One cheek of a robot's wrist is an oil-filled drum with a bevel gear turning in it. This part closes the drum's open end. Distances count outward along the gear's axis, from the wrist centre.

- Drum: 128 mm across, end face at 72, bore 106 with a 20° lead from 69.5 to 72.
- Six M4 threads on a 119 mm circle.
- The gear's back is 98.3 mm across at 63.5 and 94.3 at 67. Its boss is 66 mm across to 72.5 and its hub 34 to 78.
- On the hub sit a 24 mm washer to 79.2 and a 10 mm screw head to 85.2.
- The joint must hold oil in and wash water out, to IP67, and open for service without scraping off old sealant.
- The wrist works inside a die, so it should stand out as little as possible.
- 400 a year.

Everything about this part is round, so it is turned from 6061-T6 bar, with spigot, groove and inside cut first.

The inside follows the gear in steps. It lies at 74 over the boss, 1.5 mm clear, and at 87 over the screw head, 1.8 mm clear. The outside follows it down from 91 at the middle to a flange only 6 mm thick, so the cover stands out only where the screw needs it.

An O-ring seals the joint and leaves nothing to scrape off. It sits in a groove of the spigot, 103 mm across and 2.7 wide. In the 106 mm bore that leaves 1.5 mm for a 2 mm cord, a squeeze of 25%. The groove ends at 69.3, just inside the bore's lead, so the ring slides down the cone and seals on the straight bore.

The spigot is 105.96 mm across and centres the cover. Its wall is 4 mm, and 2.5 mm under the groove.

The part in CadQuery (millimetres):

```python
"""Bend cover."""

import cadquery as cq

CLEARANCE = {3: 3.4, 4: 4.5, 5: 5.5, 6: 6.6, 8: 9, 10: 11, 12: 13.5}
LEAD_IN = 0.5
DRUM_FACE = 72
DRUM_BORE = 106
COVER_GROOVE = (103, 66.6, 2.7)
COVER_SPIGOT = [(49, 74), (49, 65.5), (49.5, 65), (52.5, 65), (52.98, 65.5), (52.98, DRUM_FACE)]
BEND_COVER = [(0, 87), (18, 87), (22, 74), *COVER_SPIGOT, (64, DRUM_FACE), (64, 78), (54, 78), (50, 80), (30, 82), (25, 91), (0, 91)]

# Drum screws: bolt circle, size and grip
circle, size, grip = 119, 4, 6

d, start, width = COVER_GROOVE

cover = cq.Workplane("XZ").polyline(BEND_COVER).close().revolve(360, (0, 0), (0, 1))

# Rounded crown and flange rim
cover = cover.edges("%CIRCLE").filter(lambda e: 24 < e.radius() < 31 and e.Center().z > 81).fillet(4)
cover = cover.edges("%CIRCLE").filter(lambda e: e.radius() > 63 and e.Center().z > 77).fillet(2)

# Seal groove in the spigot
groove = (
    cq.Workplane("XY", origin=(0, 0, start))
    .circle(DRUM_BORE / 2)
    .circle(d / 2)
    .extrude(width)
)

# Clearance holes through the flange
holes = (
    cq.Workplane("XY", origin=(0, 0, DRUM_FACE))
    .polarArray(circle / 2, 30, 360, 6)
    .circle(CLEARANCE[size] / 2)
    .extrude(grip + LEAD_IN)
)

result = cover.cut(groove).cut(holes)
```
